- Needed: 800 a year, for a welding robot's elbow. The part holds the elbow drive and carries the rolling wrist.
- Datum: elbow axis; x towards the torch, y along the axis, z up.
- Elbow gear case: seat at y = −36, Ø128 spigot, Ø156 outside, 24 M5 screws on a 143 mm circle, 4 mm pin.
- Motor: 90 mm square, face at y = −4, shaft towards −y, Ø80 spigot, four M6 on a 100 mm circle; 30 × 47 × 7 shaft seal.
- Roll gear: output Ø100 at x = 398, z = 200, facing back; 12 M5 threads on a 78 mm circle, 4 mm pin.
- Cable tray round the roll axis at x = 342: three M4 on a 144.5 mm circle.
- Elbow stop: with the arm stretched, the link's two rubber buffers stand at x = −102, y = −78, with their tips at z = ±25.4; the elbow works from −120 to 180°.
- A 50 mm torch passage follows the roll axis and must be open behind.
- Peak torque 750 N m; about 65 N m of tilt at the roll gear.
- Each kilogram here costs the shoulder drive 9 N m; 70 N m is spare.

Weight decides the material. In A356 the housing comes to roughly 7 kg. Iron would add about 11 kg, or 100 N m at the shoulder, where only 70 is spare. It is sand cast round two cores and heat treated to T6 before milling.

One core forms the motor's cup, with a 75 mm inner radius and a 9 mm wall. The other hollows the neck, which climbs from the elbow to the roll axis and widens from about 70 to 175 mm as it goes. Its side walls are about 7 to 9 mm.

The neck's upper rear is cut open by a throat of 46 mm radius. The torch cable enters there, and the twelve wrist screws are driven through the same opening and clamp a 14 mm wall. A datum bore is made together with the gear's seat, and the motor's seat is then cut concentric to it from the other side, so the input gear runs true.

CAD program (CadQuery, mm):

```python
"""Elbow housing. A3 is the elbow axis, A4 the roll axis and A5 the axis on which the wrist bends."""

import math
import cadquery as cq

OFFSET = 200  # A3 to the roll axis
FOREARM = 840  # A3 to A5, along the roll axis
LEAD = 0.5  # lead-in chamfer of seats and spigots
COARSE = {4: 0.7, 5: 0.8, 6: 1}  # ISO 261 pitches
CLEAR = {5: 5.5}  # ISO 273 medium holes
ZERO_PIN = 4


def facing(way, x=0, y=0, z=0):
    """A plane through the point whose normal is the named axis."""
    normal = {"+X": (1, 0, 0), "+Y": (0, 1, 0), "-Y": (0, -1, 0), "+Z": (0, 0, 1)}[way]
    return cq.Plane((x, y, z), (0, 1, 0) if "X" in way else (1, 0, 0), normal)


def polar(r, angle):
    return r * math.cos(math.radians(angle)), r * math.sin(math.radians(angle))


def circle_of(diameter, count, start=0):
    return [polar(diameter / 2, start + 360 * k / count) for k in range(count)]


def normals(wheels):
    """The outward normal's angle on each straight run of a line drawn taut, anticlockwise, round circles (x, y, r)."""
    return [math.atan2(b[1] - a[1], b[0] - a[0]) - math.acos((a[2] - b[2]) / math.dist(a[:2], b[:2])) for a, b in zip(wheels, [*wheels[1:], wheels[0]])]


def station(axis, at):
    """The plane of a section across that axis; its coordinates are (y, z) or (x, z)."""
    return cq.Workplane("YZ", origin=(at, 0, 0)) if axis == "X" else cq.Workplane("XZ", origin=(0, at, 0))


def outline(plane, wheels):
    """That line, as arcs and their tangents."""
    def on(wheel, angle):
        return wheel[0] + wheel[2] * math.cos(angle), wheel[1] + wheel[2] * math.sin(angle)

    runs = normals(wheels)
    line = plane.moveTo(*on(wheels[0], runs[-1]))
    for k, wheel in enumerate(wheels):
        enter, leave = runs[k - 1], runs[k]
        sweep = (leave - enter) % math.tau
        line = line.threePointArc(on(wheel, enter + sweep / 2), on(wheel, leave))
        line = line.lineTo(*on(wheels[(k + 1) % len(wheels)], leave))
    return line.close().val()


def inset(wheels, by):
    return [(x, y, r - by) for x, y, r in wheels]


def rounded_box(x0, x1, y0, y1, r):
    return [(x1 - r, y1 - r, r), (x0 + r, y1 - r, r), (x0 + r, y0 + r, r), (x1 - r, y0 + r, r)]


def tapered(axis, rows):
    """A solid that runs straight from section to section; rows are (place, circles)."""
    return cq.Workplane(obj=cq.Solid.makeLoft([outline(station(axis, at), wheels) for at, wheels in rows], True))


def drafted(wheels, y0, y1, draft=1.5):
    """A boss along y that narrows from y0 to y1."""
    return tapered("Y", [(y0, wheels), (y1, inset(wheels, abs(y1 - y0) * math.tan(math.radians(draft))))])


def evenly(rows, count):
    """Rows of numbers at even steps, on curves that pass through the given rows and never overshoot them."""
    steps = [math.hypot(b[0] - a[0], max(abs(v - u) for u, v in zip(a[1:], b[1:]))) for a, b in zip(rows, rows[1:])]
    rates = [[(v - u) / h for u, v in zip(a, b)] for a, b, h in zip(rows, rows[1:], steps)]
    slopes = [rates[0], *([2 * p * q / (p + q) if p * q > 0 else 0 for p, q in zip(a, b)] for a, b in zip(rates, rates[1:])), rates[-1]]
    out = []
    for i in range(count):
        s, k = i * sum(steps) / (count - 1), 0
        while k < len(steps) - 1 and s > steps[k]:
            s, k = s - steps[k], k + 1
        t, h = s / steps[k], steps[k]
        out.append([(1 + 2 * t) * (1 - t) ** 2 * a + t * (1 - t) ** 2 * h * p + t * t * (3 - 2 * t) * b + t * t * (t - 1) * h * q
                    for a, b, p, q in zip(rows[k], rows[k + 1], slopes[k], slopes[k + 1])])
    return out


def flowing(axis, rows, section, count=12):
    """A smooth solid through rows (place, sizes...); section turns a row's sizes into circles."""
    return cq.Workplane(obj=cq.Solid.makeLoft([outline(station(axis, at), section(*sizes)) for at, *sizes in evenly(rows, count)]))


def turned(profile, plane):
    """A solid of revolution about the plane's normal, from corners (radius, height)."""
    half = cq.Plane(plane.origin, plane.xDir, plane.yDir * -1)
    return cq.Workplane(half).polyline(profile).close().revolve(360, (0, 0, 0), (0, 1, 0))


def disc(diameter, z0, z1, plane):
    return cq.Workplane(plane).workplane(offset=z0).circle(diameter / 2).extrude(z1 - z0)


def seat(steps, plane, above=6):
    """What a cutter takes out below a plane: steps of (diameter, depth[, lead-in]), each narrower than the last."""
    profile, top = [(0, above)], above
    for d, depth, *lead in steps:
        c = lead[0] if lead else 0
        profile += [(d / 2 + c, top), (d / 2, top - c)] if c else [(d / 2, top)]
        top = -depth
        profile.append((d / 2, top))
    return turned([*profile, (0, top)], plane)


def blend(body, shape, radius):
    """Adds a boss to the body, with a fillet round its root."""
    old = cq.Compound.makeCompound(body.edges().vals() + shape.edges().vals())

    def at_root(edge):
        return cq.Vertex.makeVertex(*edge.positionAt(0.5).toTuple()).distance(old) > 1e-3

    return body.union(shape).edges().filter(at_root).fillet(radius)


def drill(body, plane, points, d, depth):
    """Cuts holes down from the plane."""
    return body.cut(cq.Workplane(plane).workplane(offset=2).pushPoints(points).circle(d / 2).extrude(-2 - depth))


def tap(body, plane, points, size, depth):
    pitch = COARSE[size]
    body = drill(body, plane, points, size - pitch, depth + 3 * pitch)
    return drill(body, plane, points, size, depth)


ELBOW_MOTOR_PILOT, ELBOW_MOTOR_CIRCLE = 80, 100
A3_GEAR_PILOT, A3_GEAR_CIRCLE, A3_GEAR_COUNT, A3_GEAR_SCREW = 128, 143, 24, 5
A4_OUTPUT = 100
A4_HEIGHT = 54
A4_OUT_CIRCLE = 78
A4_BORE = 55
DOWEL, DOWEL_LENGTH = 4, 10
DOWEL_DEPTH = DOWEL_LENGTH / 2 + 1  # half the pin stands in it
STOCK = 3
BRACKET_HOLES = [(52, -2), (68, -2)]  # from the conduit's axis
A3_SEAT_Y = -36
CUP_R, CUP_Y, CUP_BORE, A3_MOTOR_Y = 84, 46, 75, -4
COLLAR_X = 336
COLLAR_R = 89
ROOT_X = -388
SPIGOT_X, SPIGOT_R, SPIGOT_WALL, THROAT_R = FOREARM + ROOT_X - A4_HEIGHT, 54, 14, 46
LINER_RIM = 64
LINER_RIM_T = 3
ELBOW_CLAMP, ELBOW_CLAMP_LEAN, ELBOW_CLAMP_TURN = (205, -54, 53), 25, 170
A3_STOP, A3_STOP_Y = [(88, 32.3, 7.5), (108, 32.3, 7.5), (84, 75, 7.5), (74, 59, 7.5)], -88  # it meets the link's buffers at A3 = 180.5 and -122
TRAY_X = 342
TRAY_R = 72.25
ELBOW_WINDOW = (242, 296, 18)  # in the underside: from, to, half width
CABLE_NOTCH = (286, 356, 173, 207)  # in the collar, on the motor side
ELBOW_NECK = [(10, -78, 78, 33, 7, 33, 7), (45, -72, 87, 34, 7, 34, 8), (88, -44, 96, 34, 7, 35, 10), (144, 9, 120, 35, 7, 37, 13), (183, 46, 159, 36, 8, 43, 22),
              (210, 70, 203, 37, 9, 59, 46), (240, 91, 239, 38, 11, 76, 66), (270, 105, 260, 41, 16, 83, 75), (300, 111, 275, 46, 28, 86, 80), (329, 113, 285, 52, 45, 87, 84)]
ELBOW_ROOM = [(94, -28, 89, 27, 5, 28, 6), (144, 19, 111, 28, 5, 30, 8), (183, 56, 148, 29, 5, 35, 16), (210, 79, 190, 30, 5, 50, 38), (240, 99, 230, 31, 6, 68, 58),
              (270, 112, 252, 35, 10, 76, 68), (300, 118, 268, 41, 22, 79, 73), (320, 120, 275, 45, 34, 80, 76)]
A3_FACE = facing("-Y", 0, A3_SEAT_Y, 0)
A3_MOTOR_FACE = facing("+Y", 0, A3_MOTOR_Y, 0)
SPIGOT_FACE = facing("+X", SPIGOT_X, 0, OFFSET)
ELBOW_CLAMP_FACE = cq.Plane(cq.Location(ELBOW_CLAMP)
                            * cq.Location((0, 0, 0), (1, 0, 0), 90 - ELBOW_CLAMP_LEAN)
                            * cq.Location((0, 0, 0), (0, 0, 1), ELBOW_CLAMP_TURN))
ELBOW_CLIP_FACES = [facing("+Y", 208, 52, 98), facing("+Y", 272, 85, 164)]
ELBOW_MARK_R = CUP_R - 0.6
MARK_X, MARK_Z = polar(ELBOW_MARK_R, -67.5)
ELBOW_MARK_FACE = cq.Plane((MARK_X, -27, MARK_Z), (0, 1, 0), (MARK_X, 0, MARK_Z))
ELBOW_SIDE_FACE = facing("-Y", 204, -52, 104)
ELBOW_EYE_FACE = facing("+Z", 312, 0, OFFSET + COLLAR_R + 1)
A4_ZERO_X = 338.5
TRAY_FACE = facing("+X", TRAY_X, 0, OFFSET)
A3_SEAT = [(160, 0), (A3_GEAR_PILOT, 10, 1)]
A3_MOTOR_SEAT = [(126, 0), (ELBOW_MOTOR_PILOT, 4, LEAD), (47, 12, LEAD)]  # DIN 3760 seal 30 x 47 x 7
SPIGOT_SEAT = [(2 * SPIGOT_R + 6, 0), (A4_OUTPUT, 2, LEAD), (LINER_RIM, 2 + LINER_RIM_T + 0.1), (A4_BORE + 1, SPIGOT_WALL + 6)]
ROLL_AXIS = facing("+X", 0, 0, OFFSET)


def neck_section(low, high, under, under_r, over, over_r):
    rise, drop = 0.3 + 0.04 * (over - over_r), 0.3 + 0.04 * (under - under_r)
    below, above = (under - under_r, low + under_r + drop, under_r), (over - over_r, high - over_r - rise, over_r)
    return [below, above, (0, high - over_r, over_r), (-above[0], *above[1:]), (-below[0], *below[1:]), (0, low + under_r, under_r)]


def elbow_outside():
    body = flowing("X", ELBOW_NECK, neck_section, 20)
    cup = [(0, 0, CUP_R), (112, 42, 36)]
    body = blend(body, tapered("Y", [(A3_SEAT_Y - 1, inset(cup, 1)), (0, cup), (CUP_Y - 2, inset(cup, 1.1)), (CUP_Y, inset(cup, 2.6))]), 3)
    body = body.union(disc(156, -5, STOCK, A3_FACE))
    collar = turned([(0, COLLAR_X - 13), (COLLAR_R - 4, COLLAR_X - 13), (COLLAR_R, COLLAR_X - 10), (COLLAR_R, COLLAR_X - 1), (COLLAR_R - 4, COLLAR_X), (COLLAR_R - 4, TRAY_X + 1.5),
                     (SPIGOT_R, TRAY_X + 2.5), (SPIGOT_R, SPIGOT_X + 2 + STOCK - 1), (0, SPIGOT_X + 2 + STOCK + 3)], ROLL_AXIS)
    body = body.union(collar.edges(cq.selectors.NearestToPointSelector((TRAY_X + 2.5, 0, OFFSET))).fillet(3))
    pad = rounded_box(-60, 16, 50, 93, 5)
    body = blend(body, tapered("Y", [(-27, inset(pad, 0.7)), (0, pad), (27, inset(pad, 0.7))]), 4)
    hump = rounded_box(291, COLLAR_X - 3, 244, OFFSET + COLLAR_R + 3, 14)
    body = body.union(tapered("Y", [(-16, inset(hump, 3)), (-13, inset(hump, 0.4)), (0, hump), (13, inset(hump, 0.4)), (16, inset(hump, 3))]))
    ends = [ELBOW_CLAMP_FACE.toWorldCoords((x, y, -5)) for x, y in BRACKET_HOLES]
    clamp = drafted([(p.x, p.z, 12) for p in ends], -20, ELBOW_CLAMP[1] - 5)
    body = body.union(clamp.cut(cq.Workplane(ELBOW_CLAMP_FACE).rect(300, 300).extrude(100)))
    body = body.union(drafted(A3_STOP, -20, A3_STOP_Y))
    body = blend(body, turned([(0, -22), (11, -22), (8, 0), (0, 0)], ELBOW_SIDE_FACE), 4)
    for face in ELBOW_CLIP_FACES:
        body = blend(body, turned([(0, -20), (10, -20), (8, 0), (0, 0)], face), 4)
    return body


def elbow_rooms():
    """The neck's core, and the motor's cup."""
    window = rounded_box(*ELBOW_WINDOW[:2], 65, 135, 4)
    neck = (
        flowing("X", ELBOW_ROOM, neck_section, 14)
        .union(turned([(0, 140), (THROAT_R, 146), (THROAT_R, SPIGOT_X - SPIGOT_WALL - 2), (25, SPIGOT_X - SPIGOT_WALL - 2), (25, SPIGOT_X + 35), (0, SPIGOT_X + 39)], ROLL_AXIS))
        .union(tapered("Y", [(-ELBOW_WINDOW[2], inset(window, 0.6)), (0, window), (ELBOW_WINDOW[2], inset(window, 0.6))]))
        .union(drafted(rounded_box(*CABLE_NOTCH, 9), 61, 110))
    )
    cup = (
        turned([(0, A3_MOTOR_Y + 2), (60, A3_MOTOR_Y + 2), (63, A3_MOTOR_Y - 4), (CUP_BORE - 2, A3_MOTOR_Y - 4), (CUP_BORE, CUP_Y + 5), (0, CUP_Y + 5)], facing("+Y"))
        .edges("%CIRCLE").edges(cq.selectors.RadiusNthSelector(2)).fillet(4)
    )
    return neck, cup


elbow = elbow_outside()
for room in elbow_rooms():
    elbow = elbow.cut(room)
elbow = (
    elbow
    .cut(seat(A3_SEAT, A3_FACE))
    .cut(seat(A3_MOTOR_SEAT, A3_MOTOR_FACE))
    .cut(seat(SPIGOT_SEAT, facing("+X", SPIGOT_X + 2, 0, OFFSET), above=8))
    .cut(disc(2 * THROAT_R - 3, -SPIGOT_WALL - 4, -SPIGOT_WALL, SPIGOT_FACE))
    .cut(cq.Workplane(TRAY_FACE).circle(COLLAR_R).circle(SPIGOT_R + 4).extrude(6))
    .cut(disc(60, 0, 4, ELBOW_EYE_FACE))
)

# the reducer's side
elbow = tap(elbow, A3_FACE, circle_of(A3_GEAR_CIRCLE, A3_GEAR_COUNT), A3_GEAR_SCREW, 13)
elbow = drill(elbow, A3_FACE, [(0, 0)], 36, A3_MOTOR_Y - A3_SEAT_Y + STOCK)  # bored with the reducer's seat; the motor's seat is cut concentric to it
elbow = drill(elbow, A3_FACE, [polar(A3_GEAR_CIRCLE / 2, 180 / A3_GEAR_COUNT)], DOWEL, DOWEL_DEPTH)

# the motor's side
elbow = tap(elbow, A3_MOTOR_FACE, circle_of(ELBOW_MOTOR_CIRCLE, 4, 45), 6, 12)
elbow = drill(elbow, A3_MOTOR_FACE, circle_of(108, 2, 90), 10, A3_MOTOR_Y - A3_SEAT_Y - 9)  # to fill and drain

# the spigot and the collar
elbow = drill(elbow, SPIGOT_FACE, circle_of(A4_OUT_CIRCLE, 12, 15), CLEAR[5], SPIGOT_WALL + 3)
elbow = drill(elbow, SPIGOT_FACE, [(A4_OUT_CIRCLE / 2, 0)], DOWEL, DOWEL_DEPTH)
elbow = tap(elbow, TRAY_FACE, circle_of(2 * TRAY_R, 3, 60), 4, 10.5)
elbow = drill(elbow, facing("+Z", A4_ZERO_X, 0, OFFSET + COLLAR_R - 4), [(0, 0)], ZERO_PIN, 6)  # under the sleeve's notch at A4 = 0

# the bosses and pads
elbow = tap(elbow, ELBOW_CLAMP_FACE, BRACKET_HOLES, 6, 11)
elbow = tap(elbow, facing("+Z", -22, 0, 93), [(-28, 0), (28, 0)], 6, 6)  # for the wire feeder's bracket
elbow = tap(elbow, facing("+Y", 100, CUP_Y, 32), [(0, 0)], 5, 10)  # earth
for clip_face in ELBOW_CLIP_FACES:
    elbow = tap(elbow, clip_face, [(0, 0)], 5, 8)
elbow = tap(elbow, ELBOW_MARK_FACE, [(0, 0)], 5, 6.5)
elbow = tap(elbow, ELBOW_SIDE_FACE, [(0, 0)], 6, 8)  # for a dress pack
elbow = drill(elbow, ELBOW_EYE_FACE, [(0, 0)], 10, 22)  # for a DIN 580 M10 lifting eye, 230 kg

result = elbow
```
